A robot joint's electronics need a cover that keeps out dust and splashes and comes off for service. Heights count from the axis of the joint's side port. The housing's rim is about 92 mm across and slopes from 48.5 mm on the port's side to 31.5 opposite; on it lies a closed-cell foam gasket, 3 mm thick and 3.2 wide, to be squeezed to 2. Three M2.5 threads in a metal plate, its face at 45.5, sit on a 76 mm circle at 0, 120 and 240° from the port. Connectors and a cable rise to 54.4 within 28 mm of the centre. The yearly need is 1,200.

At 1,200 a year a mould pays, and a cover that bears no joint load can be polycarbonate, painted. The wall is 2.5 mm. The top lies at 59 mm with a dish 1.5 deep, so its underside is at 55.0 and clears connectors and cable by 0.6.

The gasket shouldn't depend on how hard someone tightens the screws. Three bosses therefore reach down to the metal plate and stop there, which sets the squeeze at 1 mm. Each is tied to the wall by a rib and holds a Ø5 well for the screw's head, over a floor of 2.5. The screw's Ø2.9 hole through that floor leads past the foam into the joint, so a sealing washer, Ø4.8 and 0.5 thick, goes under each head.

A skirt 0.9 thick hangs outside the foam and hides it. It stops 0.4 short of the housing, so that the bosses and not the skirt take the load. Wells and bosses have 0.6° of draft, and the outer edge is rounded to 7 mm.

The model, in CadQuery:

```python
"""Large cap."""

import math
import cadquery as cq

R = 46  # radius at mouth and port
BULGE = 47.5  # radius level with the port's axis
TIP = 45  # radius at the top of the cap
NECK = 54  # port's axis to the mouth
TOP = 59  # port's axis to the top of the cap
SEAM = (48.5, 31.5)  # height of the slanted seam: port side, far side
EDGE = 7  # rounding of the cap
DISH = 62  # diameter of the cap's recess
CAP_CIRCLE = 76
CAP_ANGLES = (0, 120, 240)
CUP = (51, 29)  # flexspline: outside, length
CLEAR = {2: 2.4, 2.5: 2.9, 3: 3.4, 4: 4.5, 5: 5.5, 6: 6.6}
CAP_WALL, DISH_DEPTH, CAP_SCREW, WELL_D, WELL_BOSS, WELL_FLOOR, DRAFT = 2.5, 1.5, 2.5, 5, 7.2, 2.5, 0.6
SEAM_GAP, CAP_SKIRT = 0.4, 0.9
GASKET_T = 3
GASKET_SET = 2
ROLLER_W = 13
MOTOR_L = 39.5
PLATE_Z = 15
PLATE_T = 3
PLATE_TOP = PLATE_Z + PLATE_T

SHIELD_Z = ROLLER_W + CUP[1] + MOTOR_L  # top of the end shield, from the mouth
WELL_Z = SHIELD_Z + PLATE_TOP - NECK  # where the cap's three wells stand on the board plate
SEAM_MID = sum(SEAM) / 2
SEAM_RISE = SEAM[0] - SEAM[1]


def skin_radius(z):
    """The barrel is one arc through mouth, bulge and tip."""
    arc = cq.Edge.makeThreePointArc(cq.Vector(R, -NECK), cq.Vector(BULGE, 0), cq.Vector(TIP, TOP))
    center = arc.arcCenter()
    return center.x + math.sqrt(arc.radius() ** 2 - (z - center.y) ** 2)


def cap_body(wall=0.0):
    """A cap's outside or, with a wall, its inside; both run on past the seam."""
    z0, z1 = -wall, TOP - wall
    side = [(skin_radius(z) - wall, z) for z in (z0, (z0 + z1) / 2, z1)]
    rim = DISH / 2 + wall / 3
    section = (
        cq.Sketch()
        .arc(*side)
        .segment((rim, z1))
        .segment((rim - 2 * DISH_DEPTH, z1 - DISH_DEPTH))
        .segment((0, z1 - DISH_DEPTH))
        .segment((0, z0))
        .close()
        .assemble()
        .vertices(">XY")
        .fillet(EDGE - wall)
    )
    return cq.Workplane("XZ").placeSketch(section).revolve(360, (0, 0, 0), (0, 1, 0))


def below_seam(lift):
    """Everything under the slanted seam, raised by lift."""
    seam_plane = cq.Plane(origin=(0, 0, SEAM_MID), xDir=(2 * R, 0, SEAM_RISE), normal=(-SEAM_RISE, 0, 2 * R))
    return cq.Workplane(seam_plane).workplane(offset=lift).rect(200, 200).extrude(-100)


def drafted(d, z0, z1):
    """A boss or hole that widens upward."""
    h = z1 - z0
    cone = cq.Solid.makeCone(d / 2, d / 2 + h * math.tan(math.radians(DRAFT)), h, cq.Vector(0, 0, z0))
    return cq.Workplane(obj=cone)


def cap_boss(angle):
    """A screw well's boss, with the rib that ties it to the wall."""
    x = CAP_CIRCLE / 2
    seam_z = SEAM_MID + R * math.cos(math.radians(angle)) * SEAM_RISE / (2 * R)
    foot = max(seam_z + GASKET_T + 1.5, WELL_Z + 1)
    rib = (
        cq.Workplane("XY", origin=(x + 4, 0, foot))
        .rect(8, 4.6)
        .workplane(offset=TOP - foot)
        .rect(8, 5.2)
        .loft(ruled=True)
    )
    boss = drafted(WELL_BOSS, WELL_Z, TOP).translate((x, 0, 0)).union(rib)
    return boss.rotate((0, 0, 0), (0, 0, 1), angle)


def cap_well(angle):
    """A screw well."""
    floor = WELL_Z + WELL_FLOOR
    screw = cq.Workplane("XY", origin=(0, 0, WELL_Z)).circle(CLEAR[CAP_SCREW] / 2).extrude(WELL_FLOOR)
    well = drafted(WELL_D, floor, TOP + 1).union(screw)
    return well.translate((CAP_CIRCLE / 2, 0, 0)).rotate((0, 0, 0), (0, 0, 1), angle)


# The gasket's room behind the skirt
cap_rebate = cap_body(CAP_SKIRT).intersect(below_seam(GASKET_SET))

cap = cap_body().cut(below_seam(SEAM_GAP)).cut(cap_rebate).cut(cap_body(CAP_WALL))

boss_limit = cap_body(CAP_WALL / 2)
for angle in CAP_ANGLES:
    cap = cap.union(cap_boss(angle).intersect(boss_limit))
for angle in CAP_ANGLES:
    cap = cap.cut(cap_well(angle))

result = cap
```
